We need the latch that holds down the rear lid of a pool robot; 20,000 a year. It swings on a 3 mm steel pin, 50 mm long, which lies across the lid. Measure everything from the middle of that pin.
- Two lugs on the lid hold the pin, 18.6 to 21.2 mm to each side. The shut latch rests on their rear edges, which lie 15 mm behind the pin at 34 mm below it.
- The lid's rear face slopes from 10 mm behind the pin at 35 mm below it to 6 mm in front at 2 mm above.
- The hull has a wall whose rear face lies 3 mm in front of the pin. It has two openings, 5 to 16 mm to each side, from 41.2 to 47 mm below.
- A torsion spring, 5.5 mm thick and 7.5 mm long, sits round the pin's middle and pushes the latch shut.

Fingers pull the lower edge, from a recess 112 mm wide. The latch opens 20° and then stops against the lid; allow for a 20 N pull there. It must snap shut when the lid is pressed down. Sun and chlorinated water.

The hard case is the pull against the open stop. The finger acts about 40 mm below the pin and the stop about 7 mm above it, so the pin carries 20 x 47 / 7 = 134 N. Two eyes, 6.6 mm across and 2.5 mm wide, stand just outside the lid's lugs. Round the 3.3 mm hole each has two walls of 1.65 mm: 67 / (2 x 1.65 x 2.5) = 8 MPa for a pull in the middle. A pull at one end loads mostly one eye, with about 20 MPa.

ASA stands the sun, and moulding gives shell, eyes and hooks in one piece. The mould opens along the hooks; side cores form the pin's holes.

The body is a domed cup about 79 mm wide with 2.2 mm walls, and its back edge follows the lid. Two hooks, 9 mm wide, reach 2.4 mm past the hull wall's face and lie 0.3 mm under the openings' upper edge. Their undersides slope, so pressing the lid down pushes the latch open until it snaps in. An arrow and a bar, sunk 0.6 mm into the face, show where to pull.

The model, in CadQuery:

```python
"""Latch. x runs across, y forward, z up; the origin lies 149.8 mm in front of the pin's middle and 197 mm below it."""

import math
import cadquery as cq

LEAST_DRAFT = 0.6
RECESS = (56, -147, 137)  # finger recess: half width, back wall, floor
LATCH_W, LATCH_FACE, LATCH_WALL = 78, [(-169, 156), (-155.5, 204)], 2.2
LATCH_EDGE, LATCH_CROWN = 1.5, (40, 42)  # radius round its face; radii of the face's shoulders, outside and inside
LATCH_PIN = (-149.8, 197)
LATCH_LUG = (18.6, 21.2)
CHEEK_EYE_R = 3.3
CHEEK_EYE_W = 2.8
HOOK_X, HOOK_Z = (6, 15), (152.5, 155.5)
PLAN, SIDE, REAR = "XY", "YZ", "XZ"  # sketches in (x, y), (y, z) and (x, z); the last one's height is -y


def tan(degrees):
    return math.tan(math.radians(degrees))


def mirrored(points):
    """The points and their mirror images across the centre line, as one outline."""
    return [*points, *((-p[0], *p[1:]) for p in reversed(points) if p[0])]


def rect(u0, u1, v0, v1, r=0):
    return [(u0, v0, r), (u1, v0, r), (u1, v1, r), (u0, v1, r)]


def outline(corners, level=0.0, plane=PLAN, inset=0.0):
    """A closed wire at that level above plane, through corners (u, v) or (u, v, radius), moved inward by inset."""
    points = [cq.Vector(c[0], c[1]) for c in corners]
    sense = math.copysign(1, sum(a.cross(b).z for a, b in zip(points, points[1:] + points[:1])))
    bends = []
    for k, (p, c) in enumerate(zip(points, corners)):
        a, b = (p - points[k - 1]).normalized(), (points[(k + 1) % len(points)] - p).normalized()
        turn = math.atan2(a.cross(b).z, a.dot(b))
        left = cq.Vector(0, 0, 1).cross(a + b).normalized()
        p = p + left * (sense * inset / math.cos(turn / 2))
        r = max(c[2] - inset * math.copysign(1, turn * sense), 0.3) if len(c) > 2 and c[2] else 0
        reach = r * math.tan(abs(turn) / 2)
        bends.append((p - a * reach, p + left * math.copysign(r / math.cos(turn / 2) - r, turn), p + b * reach))
    wire = cq.Workplane(plane).workplane(offset=level).moveTo(bends[0][0].x, bends[0][0].y)
    for bend, following in zip(bends, bends[1:] + bends[:1]):
        if (bend[0] - bend[2]).Length > 1e-6:
            wire = wire.threePointArc(bend[1], bend[2])
        if (bend[2] - following[0]).Length > 1e-6:
            wire = wire.lineTo(following[0].x, following[0].y)
    return wire.close()


def prism(corners, start, end, plane=PLAN, draft=0.0):
    """A boss or pocket: the outline extruded from the level start to end; it narrows toward end by draft."""
    root = outline(corners, start, plane)
    if draft:
        tip = outline(corners, end, plane, abs(end - start) * tan(draft))
        return cq.Workplane(obj=cq.Solid.makeLoft([root.val(), tip.val()], True))
    return root.extrude(end - start)


def slab(u0, u1, root, tip, plane=PLAN):
    """What a rib between u0 and u1 may fill as it thins from the height root to tip."""
    return prism(rect(u0, u1, -300, 300), root, tip, plane, LEAST_DRAFT)


def both(shape):
    """The shape and its mirror image on the other side of the robot."""
    return shape.mirror(SIDE, union=True)


def latch_y(z, inset=0.0):
    (y0, z0), (y1, z1) = LATCH_FACE
    return y0 + (z - z0) * (y1 - y0) / (z1 - z0) + inset * math.dist(*LATCH_FACE) / (z1 - z0)


def on_rim(edge):
    """Whether the edge runs round the latch's face, rather than up across it or along the body."""
    middle = edge.Center()
    return edge.BoundingBox().ymax < -140 and (abs(middle.x) > 36 or abs(middle.z - 180) > 10)


def latch_cup(inset=0.0, edge=0.0, crown=LATCH_CROWN[0]):
    """The latch's body, drafted toward the rear; its face is domed from side to side and rounded by edge, and its underside slopes."""
    (_, z0), (_, z1) = LATCH_FACE
    ends = [(135, [(LATCH_W / 2 + 1.2, z0 - 11, 6), (LATCH_W / 2 + 0.3, z1 + 0.5, 14)]),
            (175, [(LATCH_W / 2, z0 + 4, 6), (LATCH_W / 2 - 0.9, z1 - 0.3, 14)])]
    body = cq.Solid.makeLoft([outline(mirrored(half), y, REAR, inset).val() for y, half in ends], True)
    section = outline(mirrored([(29, 0, crown), (49, 7), (49, 60)]), 140, PLAN, inset * 1.04).translate((0, latch_y(140), 0))
    dome = cq.Solid.extrudeLinear(section.val(), [], cq.Vector(0, latch_y(220) - latch_y(140), 80))
    cup = cq.Workplane(obj=body).intersect(cq.Workplane(obj=dome))
    return cup.edges().filter(on_rim).fillet(edge) if edge else cup


LATCH_BACK = [(-153, 130), (-153, 159.8), (-161.6, 160.6), (-156.4, 178), (-146, 199), (-141.6, 212)]  # its skirt follows the lid


def behind_latch():
    return prism([*LATCH_BACK, (-100, 212), (-100, 130)], -90, 90, SIDE)


(_, z0), _ = LATCH_FACE
low, high = HOOK_Z
hook = [(-159, low), (RECESS[1] - 0.2, low + 0.12), (RECESS[1] + 2.6, high - 0.5), (RECESS[1] + 2.6, high), (-159, high + 0.15)]
middle_cup = latch_cup(LATCH_WALL / 2)
bar = prism(rect(-HOOK_X[1] - 1, HOOK_X[1] + 1, low - 0.9, z0 + 3), -LATCH_BACK[0][0], 165, REAR, LEAST_DRAFT).cut(middle_cup)
marks = [[(-12, 182, 0.4), (12, 182, 0.4), (0, 174.8, 1)], rect(-9, 9, 184.5, 186, 0.7)]
face = prism([(latch_y(160, 0.6), 160), (latch_y(200, 0.6), 200), (-180, 200), (-180, 160)], -20, 20, SIDE)
(y, z), r, cheek = LATCH_PIN, CHEEK_EYE_R, LATCH_LUG[1] + 0.25
eye = [(-162, z - r - 0.2), (y + r, z - r, r - 0.1), (y + r, z + r, r - 0.1), (-162, z + r + 0.2)]
cheeks = prism(rect(cheek, cheek + 2, 188, 206), 162, 135, REAR, LEAST_DRAFT).intersect(middle_cup)
eyes = prism(eye, 0, 50, SIDE).intersect(slab(cheek, cheek + CHEEK_EYE_W, 162, 135, REAR)).intersect(middle_cup)
hooks = prism(hook, 0, 50, SIDE).intersect(slab(*HOOK_X, 164, 140, REAR))
pin_hole = cq.Workplane(SIDE).center(*LATCH_PIN).circle(3.3 / 2).extrude(LATCH_W, both=True)

latch = (
    latch_cup(edge=LATCH_EDGE)
    .cut(latch_cup(LATCH_WALL, LATCH_WALL / 2, LATCH_CROWN[1]))
    .union(both(cheeks))
    .cut(behind_latch())
    .union(both(eyes))
    .union(bar)
    .union(both(hooks))
    .cut(pin_hole)
)
for mark in marks:
    latch = latch.cut(prism(mark, 150, 180, REAR).intersect(face))

result = latch
```
